Where a motor shaft comes up through the deck of a small centrifuge, a spilt 1.5 ml tube of liquid must not run down to the motor. Measured from the deck's top, the 12 mm hole is 2.5 mm deep, the motor's face lies at -4 mm, its screw pads start 10 mm from the axis, and the foot of the rotor turns at +6.5 mm; the 4 mm shaft spins at 3,000 rpm and must not be touched. The motor's bushes are oiled, its face may reach 78 °C, the deck is wiped with water and ethanol, and 10,000 pieces a year are needed.

A static seal on the deck and a raised rim round the shaft do the job without rubbing on anything that turns. NBR suits the oil and the heat, and the piece is compression moulded.

The 15 mm flange is 1.8 mm thick and lies in the 1.5 mm gap between deck and motor. Tightening the motor squeezes it by 0.3 mm, which seals it and holds it with no fastener. It stays 2.5 mm short of the screw pads.

A 12 mm shoulder fills the deck's hole and centres the collar. Above it the neck tapers to 8.5 mm. The tightened motor pushes the collar's middle up by the same 0.3 mm, so the neck ends 4.8 mm above the deck. That is just over 1 mm higher than a 1.5 ml spill, which can stand about 3.5 mm deep on bare plastic, and 1.7 mm under the rotor. The 6 mm bore leaves 1 mm all round the shaft.

The model, in OpenSCAD:

```openscad
// Shaft collar. Its flange seals between motor and deck; its neck, clear of the shaft, rises above any spill under the rotor's stem.
// z = 0 is the flange's underside, 4 mm below the deck's top once the motor is tight; z points up to the rotor.

$fn = 96;

WALL = 2.5;
SHAFT_HOLE_D = 12;
SHAFT_D = 4;
// shaft collar; its flange is squeezed to the pads' height
FLANGE_D = 15;
FLANGE_T = 1.8;
NECK_D = 8.5;
NECK_H = 4.5;

eps = 0.01;

// Cylinder with its top edge rounded
module rounded_cylinder(r, h, fillet) {
    rotate_extrude()
        hull() {
            square([r, h - fillet]);
            square([r - fillet, h]);
            translate([r - fillet, h - fillet]) circle(r = fillet);
        }
}

module collar() {
    height = FLANGE_T + WALL + NECK_H;

    difference() {
        union() {
            cylinder(d = FLANGE_D, h = FLANGE_T);
            rounded_cylinder(SHAFT_HOLE_D / 2, FLANGE_T + WALL + 0.6, 0.5);
            cylinder(r1 = NECK_D / 2 + 0.5, r2 = NECK_D / 2, h = height);
        }
        translate([0, 0, -eps])
            cylinder(r = SHAFT_D / 2 + 1, h = height + 2 * eps);
    }
}

collar();
```
